One turn of this cam, in 9.3 seconds, sets the pitch of 58 notes in three songs that start at 6, 120 and 234°, by moving a whistle's piston so that the pipe is 6.1 mm long at 5 kHz and 28.3 at 1.95 kHz. From the cam's axis, the lever's fulcrum is 35 back and 30 up; its nose, of 1 mm radius, is centred 24.5 in front of and 4.5 above the fulcrum when the pipe is 18.5 long, and the piston hangs 66 below the fulcrum. Seen from the right, the cam turns anticlockwise, and at 0° the hub's pin points to the back. The hub, soldered on from the right, offers a 9.94 spigot, 1.5 long, on a 20 mm flange, with a 2.5 timing pin at 7.5 radius; the lever's boss limits the cam to 41 radius, the nose presses with less than 1 N, and 60 are made a year.

Each pitch gives a pipe length, that gives a lever angle, and that gives a radius on the cam. The radii run from 31.5 for the lowest note to 39.7 for the highest, inside the 41 allowed.

Every note has two points, at a quarter and three quarters of its length. The ramp between them is the slur, and the ramp to the next note takes the piston back. In the notches between ramps the nose, like a 2 mm cutter, can't reach the drawn corner: it stays up to 0.2 high, which shortens the pipe by about 0.5, so the low end of a slur sounds up to 3% sharp. That is half a semitone, and I accept it in birdsong.

The nose presses lightly, so 1.5 brass sheet is enough and matches the spigot. I mill the outline, because its small steps are the tune itself and a new song then needs no new tooling.

A 10 mm bore centres it on the hub. A 2.55 hole at 7.5 radius takes the pin, which times the cam to the hub. Five crossings leave 4 mm spokes and a rim at least 5.4 wide.

CAD program (FreeCAD, mm):

```python
"""Pitch cam. Slurs each note, and takes the piston back between two.

Drawn at 0° about its axis: x to the back, y up and z to the right; the hub's flange lies against z = 1.5.
"""

import math
import FreeCAD as App
import Part
from FreeCAD import Vector

RUN = 0.05
DOWEL_D = 2.5


def polar(r, angle):
    return Vector(r * math.cos(math.radians(angle)), r * math.sin(math.radians(angle)), 0)


CAM_AT, FULCRUM_AT = (-10, 72), (25, 102)
CAM_T = 1.5
CAM_SEAT = 10
CAM_PIN_AT = (7.5, 0)
PITCH_NOSE = (-24.5, 4.5, 1)
SONGS = [(6, [(1, 15, 2.5, 3.6), (2, 7.5, 3.2, 4.2), (10, 3.75, 4.3, 5), (1, 15, 4.6, 3), (6, 3.75, 2.8, 2.6)]),
         (120, [(4, 5, 3.3, 3.8), (8, 3.75, 4, 4.6), (2, 10, 5, 3.5), (6, 3.75, 3.5, 3.2), (1, 12.5, 3, 2.4)]),
         (234, [(2, 12.5, 2.3, 1.95), (4, 5, 2.1, 2.25), (1, 15, 2.4, 3.2), (9, 3.75, 3.6, 4), (1, 10, 3.7, 2.9)])]
WHISTLE_Z = 36
PIPE_MID, MOUTH_L, SOUND_SPEED = 18.5, 17.5, 343  # a stopped pipe of 6 to 31 behind a mouth that counts as 17.5 sounds 5 to 1.8 kHz
LONG_ARM = FULCRUM_AT[1] - WHISTLE_Z


def bore(piece, d, at):
    """A hole right through both ways."""
    return piece.cut(Part.makeCylinder(d / 2, 400, Vector(*at, -200)))


def cross_out(piece, rim, t):
    """Five crossings between hub and rim."""
    hub, spoke = 10, 2
    for k in range(5):
        inner, outer = [[polar(r, 72 * k + a) for a in (math.degrees(math.asin(spoke / r)), 36, 72 - math.degrees(math.asin(spoke / r)))]
                        for r in (hub, rim)]
        edges = [Part.Arc(*inner).toShape(), Part.makeLine(inner[2], outer[2]),
                 Part.Arc(*outer).toShape(), Part.makeLine(outer[0], inner[0])]
        piece = piece.cut(Part.Face(Part.Wire(edges)).extrude(Vector(0, 0, t)))
    return piece


def cam_plan(nose, table):
    """A cam from rows (angle of the arbor, fall of the lever in degrees): arcs where it dwells or the points lie
    more than 10 degrees apart, straight ramps elsewhere."""
    marks = []
    for angle, fall in table:
        swing = App.Rotation(Vector(0, 0, 1), fall)
        centre = Vector(*FULCRUM_AT, 0) - Vector(*CAM_AT, 0) + swing.multVec(Vector(*nose[:2], 0))
        marks.append((centre.Length - nose[2], math.degrees(math.atan2(centre.y, centre.x)) - angle))
    edges = []
    for (r0, a0), (r1, a1) in zip(marks, [*marks[1:], (marks[0][0], marks[0][1] - 360)]):
        if abs(r1 - r0) < 1e-6 or a0 - a1 > 10:
            edges.append(Part.Arc(polar(r0, a0), polar((r0 + r1) / 2, (a0 + a1) / 2), polar(r1, a1)).toShape())
        else:
            edges.append(Part.makeLine(polar(r0, a0), polar(r1, a1)))
    return Part.Face(Part.Wire(edges))


def notes(*songs):
    """Each note's start, length and two pitches."""
    for start, phrases in songs:
        for count, length, *pitches in phrases:
            yield from ((start + k * length, length, pitches) for k in range(count))
            start += count * length


def pipe_length(khz):
    wave = 2 * math.pi * khz / SOUND_SPEED
    return math.atan(1 / (wave * MOUTH_L)) / wave


def song_wheel(nose, table, rim):
    piece = cam_plan(nose, table).extrude(Vector(0, 0, CAM_T))
    piece = cross_out(piece, rim, CAM_T)
    piece = bore(piece, CAM_SEAT, (0, 0))
    return bore(piece, DOWEL_D + RUN, CAM_PIN_AT)


slurs = [(start + share * length, math.degrees(math.atan((pipe_length(khz) - PIPE_MID) / LONG_ARM)))
         for start, length, pitches in notes(*SONGS) for share, khz in zip((0.25, 0.75), pitches)]

result = song_wheel(PITCH_NOSE, [(-4, 0), (4, 0), *slurs], 26)
Part.show(result)
```
